A servo motor's rotor needs its shaft, 2,000 a year, for 3,000 rpm and 35 N m peak. Positions count rearwards from the mounting face. A clamping coupling takes a plain 19 k6 end from -40 to 0, with an M6 centre thread, and loads it with 700 N across at -20 and 200 N inwards. A lip seal runs on 25 mm at 7 to 14. Bearings sit at 20 to 35 (bore 25) and 292 to 304 (bore 17, held both ways). A 12 N m brake hub, bore 30 with an 8 mm key, lies from 59 to 77, held both ways. Shrunk-on rotor sleeves and end rings, bore 32, fill 101 to 271, pushed on from the rear. A position sensor, bore 12 with a 3 mm key, lies from 311 to 331 behind a 4 mm spacer and is clamped by an M12 x 1 nut.

The parts come on from both ends, so the diameters fall both ways from a 36 mm collar between 77 and 101 mm. It stops the brake hub on one side and the rotor sleeves on the other.

C45 is strong enough unhardened. At the root of the 19 mm end, 700 N x 20 mm gives 21 MPa in bending and 35 N m gives 26 MPa in shear, 50 MPa combined. In the undercut at the front bearing's shoulder, 24.4 mm across, it is about 31 MPa.

Under the lip seal, unhardened C45 is too soft. It has about 200 HB, which is under 20 HRC, and a lip that rubs at 3.9 m/s needs at least 45 HRC, or it wears a groove and leaks. So the 25 mm diameter is induction-hardened from 5 to 16 mm, to at least 45 HRC, and then plunge-ground, which leaves no spiral marks to pump water or grease past the lip.

The shaft is turned from both ends, its keyways milled and the seal's track hardened. The track, the bearing, hub, sleeve and sensor seats and the coupling end are then ground between centres so that they run true. Undercuts 2 mm wide at the bearing shoulders let the wheel run out and the rings seat square. The centre thread's 60° mouth also serves as the centre.

CAD program (build123d, mm):

```python
"""Shaft."""

from math import radians, tan
from build123d import *

LEAD_IN = 0.5
FRONT_BEARING, FRONT_BEARING_AT = (25, 52, 15), 20  # 6205
REAR_BEARING, REAR_BEARING_AT = (17, 40, 12), 292  # 6203
STACK_AT = 106
RING_T = 5
END_D, END_L, END_CHAMFER = 19, 40, 1  # IEC 60072
END_THREAD_L, END_HOLE_L = 16, 21  # centre thread DIN 332 M6
END_SINK_D = 10
BRAKE_SEAT_D, COLLAR_D, CORE_SEAT_D, NECK_D, TAIL_D = 30, 36, 32, 22, 12
COLLAR_AT, NECK_AT, TAIL_AT, THREAD_AT, SHAFT_END = 77, 273, 307, 330, 347
RELIEF_D, RELIEF_W, GRINDING_RELIEF = 10.4, 2, 0.3  # undercuts for the thread and the grinding wheel
BRAKE_KEY, RESOLVER_KEY = (8, 7, 14, 4), (3, 3, 10, 1.8)  # DIN 6885 A: width, height, length, depth in the shaft
BRAKE_CLIP = (28.6, 37, 1.5)  # DIN 471 30: groove, rim, thickness
TAIL_CLIP = (16.2, 21.5, 1)  # DIN 471 17
CLIP_PLAY = 0.1
BRAKE_HUB_L = 18
BRAKE_HUB_AT = COLLAR_AT - BRAKE_HUB_L
KEY_AT = COLLAR_AT - BRAKE_HUB_L / 2
RESOLVER_ROTOR_L = 20
SPACER_L = 4
DOWN = (Align.CENTER, Align.CENTER, Align.MAX)


def slope(degrees):
    return tan(radians(degrees))


def turned(outline):
    """The solid that an outline of (diameter, z) sweeps about z."""
    with BuildPart() as part:
        with BuildSketch(Plane.XZ):
            Polygon(*[(d / 2, z) for d, z in outline], align=None)
        revolve(axis=Axis.Z)
    return part.part


def tube(bore, outside, length, z=0):
    return turned([(bore, z), (outside, z), (outside, z + length), (bore, z + length)])


def drilled(d, depth, thread=0, thread_l=0):
    """A blind hole from z = 0 down, with the drill's point and, at its mouth, a thread."""
    mouth = [(thread, 0), (thread, -thread_l), (d, -thread_l)] if thread else [(d, 0)]
    return turned([(0, 0), *mouth, (d, -depth), (0, -depth - d / 2 * slope(20))])


FRONT_SHOULDER = FRONT_BEARING_AT + FRONT_BEARING[2]
TAIL_CLIP_AT = REAR_BEARING_AT + REAR_BEARING[2]
RING_AT = STACK_AT - RING_T
SHAFT_FRONT = [(END_D - 2 * END_CHAMFER, -END_L), (END_D, END_CHAMFER - END_L), (END_D, 0),
               # under the seal's lip, from 5 to 16: induction-hardened to at least 45 HRC, then plunge-ground
               (FRONT_BEARING[0] - 2 * LEAD_IN, 0), (FRONT_BEARING[0], 2 * LEAD_IN), (FRONT_BEARING[0], FRONT_SHOULDER),
               (BRAKE_SEAT_D - LEAD_IN, FRONT_SHOULDER), (BRAKE_SEAT_D, FRONT_SHOULDER + LEAD_IN), (BRAKE_SEAT_D, COLLAR_AT),
               (COLLAR_D - 2 * LEAD_IN, COLLAR_AT), (COLLAR_D, COLLAR_AT + LEAD_IN)]
SHAFT_REAR = [(TAIL_D - 2 * END_CHAMFER, SHAFT_END), (TAIL_D, SHAFT_END - END_CHAMFER), (TAIL_D, THREAD_AT), (TAIL_D, THREAD_AT - RELIEF_W), (TAIL_D, TAIL_AT),
              (REAR_BEARING[0] - LEAD_IN, TAIL_AT), (REAR_BEARING[0], TAIL_AT - LEAD_IN), (REAR_BEARING[0], REAR_BEARING_AT),
              (NECK_D - LEAD_IN, REAR_BEARING_AT), (NECK_D, REAR_BEARING_AT - LEAD_IN), (NECK_D, NECK_AT),
              (CORE_SEAT_D - 2 * LEAD_IN, NECK_AT), (CORE_SEAT_D, NECK_AT - 3 * LEAD_IN), (CORE_SEAT_D, RING_AT), (COLLAR_D, RING_AT)]
FRONT_GROOVES = [(FRONT_BEARING[0] - 2 * GRINDING_RELIEF, FRONT_SHOULDER - RELIEF_W, RELIEF_W),  # diameter, station, width
                 (BRAKE_CLIP[0], BRAKE_HUB_AT - BRAKE_CLIP[2] - CLIP_PLAY, BRAKE_CLIP[2] + CLIP_PLAY)]
REAR_GROOVES = [(RELIEF_D, THREAD_AT - RELIEF_W, RELIEF_W), (TAIL_D - 2 * GRINDING_RELIEF, TAIL_AT, RELIEF_W),
                (TAIL_CLIP[0], TAIL_CLIP_AT, TAIL_CLIP[2] + CLIP_PLAY), (REAR_BEARING[0] - 2 * GRINDING_RELIEF, REAR_BEARING_AT, RELIEF_W)]
CENTRE_D = 4  # centre hole in the tail
RESOLVER_ROTOR_AT = TAIL_AT + SPACER_L
RESOLVER_KEY_AT = RESOLVER_ROTOR_AT + RESOLVER_ROTOR_L / 2
KEYWAYS = [(BRAKE_KEY, BRAKE_SEAT_D, KEY_AT), (RESOLVER_KEY, TAIL_D, RESOLVER_KEY_AT)]

with BuildPart() as part:
    add(turned([(0, -END_L), *SHAFT_FRONT, *SHAFT_REAR[::-1], (0, SHAFT_END)]))
    for d, at, width in FRONT_GROOVES + REAR_GROOVES:
        add(tube(d, COLLAR_D, width, at), mode=Mode.SUBTRACT)
    for (width, _, length, depth), d, at in KEYWAYS:
        with BuildSketch(Plane.XZ.offset(-d / 2)):
            with Locations((0, at)):
                SlotOverall(length, width, rotation=90)
        extrude(amount=depth, mode=Mode.SUBTRACT)
    with Locations(Plane.XY.offset(-END_L).reverse()):
        add(drilled(5, END_HOLE_L, 6, END_THREAD_L), mode=Mode.SUBTRACT)
        Cone(0, END_SINK_D / 2, END_SINK_D / 2 / slope(30), align=DOWN, mode=Mode.SUBTRACT)
    with Locations((0, 0, SHAFT_END)):
        Cone(0, CENTRE_D / 2, CENTRE_D / 2 / slope(30), align=DOWN, mode=Mode.SUBTRACT)

result = part.part
```
